- Closes the underside of an orchard robot between its electrical bay and its steering, against stones and splash, and carries the spray valve.
- Datum: front face of the bay's bulkhead, on the robot's centreline; x runs forward.
- Two upright side plates stand with their inner faces 97 mm either side of the centreline.
- From x = 222 the steering's tie rods are put in and taken out from below. That space must stay open.
- The valve weighs 0.25 kg and is held by two M5 screws from above, at x = 54 and 120, both 45 mm to the left. Once the frame is built, only its upper side is easy to reach.
- The bulkhead and side plates are weldable steel.
- 25 a year.

The neighbours leave a plain rectangle, 194 mm wide, and the one choice is how far forward it runs. I end it at 222 mm, exactly where the tie rods need their way out. It then covers all it can without having to come off when the steering is serviced.

It is laser-cut from 3 mm S235 and welded to the bulkhead and both side plates. So it also ties the side plates together along their lower edges, which a screwed cover of thin sheet would do poorly.

The valve weighs next to nothing, so its place needs no stiffening. Its two screws go into M5 rivet nuts in 7 mm holes, countersunk a little so that the heads lie flush; a fitter can then change the valve from above without holding a nut. The nuts stand 8 mm out below.

The model, in build123d:

```python
"""Belly plate. Here x runs forward from midway between the robot's axles: the front face of the bay's bulkhead, the brief's datum, is at x = 103.
The plate's underside is z = 0."""

from build123d import *

PLATE_T = 3
TUBE = 30
RAIL_Y = 175
FRONT_HALF = 100
BAY_FRONT = 100
BAY_FLOOR = 140
POWER_SHELF_Z = 374
TRAY_Z = 339
HATCH_SCREW = (166, 410)
DOCK_AT = (-286, -42, 381)
DOCK_PLUG = (-32, -12)
DOCK_SCREW_Y = 32
BUMPER_Z = 178
BUMPER_ARM_Y = 156
BUMPER_BOLTS = [(-11, 36), (11, 36)]
GRILLE_SCREW = (120, 306)
DECK_SCREW_Y = 222
POD_TOP = (330, 440)
POD_CREASE = (352, 323)
POD_LOW = (322, BAY_FLOOR)
HATCH = (-152, 72, 216, 418)  # behind each door, for battery and fuses
DOOR_SCREWS, SILL_SCREWS = [(-202, 340), (124, 345)], [(-132, 165), (66, 165)]
SERVO_SCREWS = [(x, y) for x in (-40, 40) for y in (-40, 40)]
BATTERY_Z = HATCH[2] + 2
BATTERY_EAR_Z = 171
BELLY_END = 325
POWER_UNITS = {"Traction controller": ((170, 100, 55), 7, (0, -65)), "Contactor": ((60, 55, 50), 3, (-70, 85)), "Fuse holder": ((60, 26, 30), 2, (65, 112)), "Bus bar": ((112, 30, 30), 8, (60, 45)),
               "Fuse box": ((70, 26, 30), 3, (-5, 142))}
TRAY_UNITS = {"Arm controller": ((300, 150, 90), 4, (-472, 64)), "Vehicle controller": ((130, 70, 40), 7, (-400, -107)), "Safety relay": ((130, 70, 75), 10, (-564, -107))}
BELLY_UNITS = {"Spray valve": ((50, 40, 60), 3, (190, 45))}
RAIL_SCREWS_X = (-605, -330, -20, 290, 545)
STRAP_BOLT_Z = 30
BASE_PLATE = (262, 400, 3)
BASE_PLATE_X = 257
CONVERTER_AT = (216, -78)
CONVERTER_SCREWS = [(x, y) for x in (-84, 84) for y in (-70, 70)]
RIVET_NUT = {4: (6, 2, 9), 5: (7, 3, 11), 6: (9, 3, 13)}  # body, sheet and length as set
UP, DOWN, SIDES = (0, 0, 1), (0, 0, -1), (-1, 1)
HANGING = (Align.CENTER, Align.CENTER, Align.MAX)
CUT = Mode.SUBTRACT


def aim(at, way=UP, x=None):
    """A place at a point, with its z along way."""
    return Plane(origin=at, z_dir=way, x_dir=x).location


def spots(points, z=0, way=UP):
    return [aim((x, y, z), way) for x, y in points]


def mirrored(points):
    """An outline that is symmetric about x = 0, from its right half."""
    return [*points, *((-x, *rest) for x, *rest in reversed(points))]


def block(x, y, z, mode=Mode.ADD):
    with Locations((sum(x) / 2, sum(y) / 2, sum(z) / 2)):
        Box(abs(x[1] - x[0]), abs(y[1] - y[0]), abs(z[1] - z[0]), mode=mode)


def drill(d, depth, places):
    """Holes that run down from each place."""
    with Locations(*places):
        Cylinder(d / 2, depth, align=HANGING, mode=CUT)


def rivet_holes(piece):
    """Holes for a piece's rivet nuts, each with a seat for the small head."""
    for d, places in RIVET_NUTS[piece].items():
        body, sheet, _ = RIVET_NUT[d]
        drill(body, sheet + 0.5, places)
        with Locations(*places):
            Cone(body / 2, body / 2 + 0.5, 0.5, align=HANGING, mode=CUT)


def unit_screws(size):
    return [(s * (size[0] / 2 + 8), 0) for s in SIDES]


def hand(side):
    return "near" if side < 0 else "far"


def unit_holes(units):
    return [(x + dx, y + dy) for size, _, (x, y) in units.values() for dx, dy in unit_screws(size)]


def bumper_holes():
    return [(s * BUMPER_ARM_Y + y, BUMPER_Z + z) for s in SIDES for y, z in BUMPER_BOLTS]


def pod_y(z, out=0.0):
    """The pod wall's outer face at a height."""
    y, z1 = POD_TOP if z >= POD_CREASE[1] else POD_LOW
    return POD_CREASE[0] + (y - POD_CREASE[0]) * (z - POD_CREASE[1]) / (z1 - POD_CREASE[1]) + 1.02 * out


TAB_NUT_Z = BATTERY_Z + BATTERY_EAR_Z - POWER_SHELF_Z
PANEL_SCREWS = mirrored([GRILLE_SCREW, HATCH_SCREW])
DOCK_SCREWS, PLUG_SCREWS = [(s * DOCK_SCREW_Y, 0) for s in SIDES], [(DOCK_AT[0] + sum(DOCK_PLUG) / 2, DOCK_AT[1] + s * DOCK_SCREW_Y) for s in SIDES]
TAB_HOLE = DECK_SCREW_Y - RAIL_Y - TUBE / 2


def pod_place(x, z, side, out=0.0):
    y, z1 = POD_TOP if z >= POD_CREASE[1] else POD_LOW
    normal = Vector(0, side, (POD_CREASE[0] - y) / (z1 - POD_CREASE[1])).normalized()
    return aim(Vector(x, side * pod_y(z), z) + normal * out, normal, (1, 0, 0))


CONVERTER_HOLES = [(CONVERTER_AT[0] - BASE_PLATE_X + x, CONVERTER_AT[1] + y) for x, y in CONVERTER_SCREWS]
RIVET_NUTS = {
    "Battery tab": {6: spots([(0, TAB_NUT_Z)], PLATE_T)}, "Servo shelf": {6: spots(SERVO_SCREWS, PLATE_T)}, "Front end": {6: spots(bumper_holes(), PLATE_T)},
    "Rear end": {6: spots(bumper_holes(), 0, DOWN), 5: spots(PANEL_SCREWS, 0, DOWN)},
    "Dock plate": {5: spots([(DOCK_AT[1] + y, DOCK_AT[2]) for y, _ in DOCK_SCREWS], 0, DOWN)},
    **{piece: {5: spots(unit_holes(units), PLATE_T)} for piece, units in (("Power shelf", POWER_UNITS), ("Belly plate", BELLY_UNITS))},
    "Controller tray": {5: spots(unit_holes(TRAY_UNITS) + PLUG_SCREWS, TRAY_Z)},
    "Frame tube": {5: spots([(x, 0) for x in RAIL_SCREWS_X], TUBE / 2)}, "Cover tab": {5: spots([(TAB_HOLE, 0)])},
    **{f"{hand(s).title()} pod wall": {4: [pod_place(x, z, s) for x, z in DOOR_SCREWS + SILL_SCREWS]} for s in SIDES},
    "Strap anchor": {5: [aim((0, 0, STRAP_BOLT_Z), (1, 0, 0))]}, "Base plate": {5: spots(CONVERTER_HOLES, BASE_PLATE[2])}}

with BuildPart() as plate:
    block((BAY_FRONT + PLATE_T, BELLY_END), (PLATE_T - FRONT_HALF, FRONT_HALF - PLATE_T), (0, PLATE_T))
    rivet_holes("Belly plate")

result = plate.part
```
